At each end of a stator tooth, the wire must turn round without touching steel. Please design the piece that guides it there; one shape should serve both ends, 480,000 a year.

Datum: the stack's end face is z = 0, and x runs outward from the motor's axis along the tooth. The tooth is 8.8 mm wide, from x = 31.5 to the yoke at 50.5. The yoke has a 2.2 mm hole at x = 53. Slot film 0.5 mm thick stands 2.5 mm out of the stack, in line with the tooth's flanks, and has to lap your part.

The coil is 1.4 mm wire in three layers, 1.5 mm apart, and stands up to 9.4 mm above the stack. A flat circuit board must rest at z = 11. Keep between x = 29.5 and 56. Winding pulls with about 80 N; later the piece is potted and runs at 120 °C.

The piece is a saddle between two cheeks, injection moulded in glass-filled, flame-retardant PBT, which stays stiff under the wire's pull and in the heat.

The saddle is as wide as the tooth, 8.8 mm, so the film lies flat over both. Its sides are straight for 2.5 mm, the film's lap, then round over at 2.4 mm radius to a height of 4.9, which spares the wire a sharp bend. It is an arch with a 1.3 mm wall, hollow underneath, so that it cools evenly.

The inner cheek is 9.8 mm high, just above the coil's 9.4. The outer one is 22 mm wide to hold back all three layers, and 11 mm high, so the board rests on it. A foot behind it carries a 2.1 mm peg, 2.5 long, that presses into the yoke's hole and places the piece. A plain peg would be 0.1 mm loose there, and a piece on the stack's lower end would fall off. So the peg has three small crush ribs, 2.3 mm across at the foot, which grip the hole and hold the piece until the wire does. They taper to 2.1 mm across at the tip, so that the peg enters freely.

All of it draws from the face that lies on the stack. If the cheeks' 0.8° taper ran on inside the hollow, then 3.6 mm up, under the roof, it would be 0.05 mm longer at each end than at its mouth, and lock on the core. So the hollow's end and side walls lean 1° the other way, and it narrows toward the roof.

The part in CadQuery (millimetres):

```python
"""Tooth insulator. Sits on the end of a tooth: a saddle for the wire between two cheeks, pegged into the yoke. Its sides are flush with the tooth, and the liners lie over them."""

import math
import cadquery as cq

TOOTH = 8.8
SLOT_BOTTOM = 50.5
PEG_R, PEG_D = 53, 2.2
FILM, LAP = 0.5, 2.5  # the liners stand out of the stack at both ends and lap the insulators
INNER_CHEEK, OUTER_CHEEK, CHEEK_HEIGHT, POST_HEIGHT = (30.5, 31.9), (SLOT_BOTTOM, SLOT_BOTTOM + 1.4), 9.8, 11
CHEEKS = [(INNER_CHEEK, TOOTH, CHEEK_HEIGHT), (OUTER_CHEEK, 22, POST_HEIGHT)]


def lean(length, degrees):
    return length * math.tan(math.radians(degrees))


def core_pin(d, depth, draft):
    """A solid round pin, here the peg or one of its ribs, of diameter d at z = 0 and narrower at its tip; a negative depth goes toward -z."""
    return (
        cq.Workplane("XZ")
        .polyline([(0, 0), (d / 2, 0), (d / 2 - lean(abs(depth), draft), depth), (0, depth)])
        .close()
        .revolve(360, (0, 0, 0), (0, 1, 0))
    )


SADDLE, SADDLE_WALL = TOOTH / 2 + FILM, 1.3
HOLLOW_HALF, HOLLOW_DRAFT = TOOTH / 2 - SADDLE_WALL, 1
RIB_D, CRUSH = 0.5, 0.1  # the peg's three ribs measure this much more across than its hole

# narrows toward the roof, so that it leaves the core
hollow = (
    cq.Workplane("XY", origin=((INNER_CHEEK[1] + OUTER_CHEEK[0]) / 2, 0, 0))
    .rect(OUTER_CHEEK[0] - INNER_CHEEK[1], 2 * HOLLOW_HALF)
    .extrude(SADDLE - SADDLE_WALL, taper=HOLLOW_DRAFT)
    .edges("|X and >Z")
    .fillet(SADDLE - LAP - SADDLE_WALL)
)

insulator = (
    cq.Workplane("YZ", origin=(INNER_CHEEK[1] - 0.5, 0, 0))
    .center(0, SADDLE / 2)
    .rect(TOOTH, SADDLE)
    .extrude(OUTER_CHEEK[0] - INNER_CHEEK[1] + 1)
    .edges("|X and >Z")
    .fillet(SADDLE - LAP)
)
for (near, far), width, height in CHEEKS:
    cheek = (
        cq.Workplane("XY", origin=((near + far) / 2, 0, 0))
        .placeSketch(cq.Sketch().rect(far - near, width).vertices().fillet(0.4))
        .extrude(height, taper=0.8)
    )
    insulator = insulator.union(cheek)
insulator = insulator.cut(hollow)

foot = (
    cq.Sketch()
    .polygon([(PEG_R - 2.4, -3.5), (PEG_R + 2, -3.5), (PEG_R + 2, 3.5), (PEG_R - 2.4, 3.5), (PEG_R - 2.4, -3.5)])
    .vertices(">X")
    .fillet(0.8)
)
insulator = insulator.union(cq.Workplane("XY").placeSketch(foot).extrude(1.4, taper=2))
insulator = insulator.union(core_pin(PEG_D - 0.1, -2.5, 2).translate((PEG_R, 0, 0)))

# crush ribs, which hold the piece on the stack until it is wound
rib = core_pin(RIB_D, -2.5, 2.5).translate((PEG_R + (PEG_D + CRUSH - RIB_D) / 2, 0, 0))
for k in range(3):
    insulator = insulator.union(rib.rotate((PEG_R, 0, 0), (PEG_R, 0, 1), 120 * k))

result = insulator
```
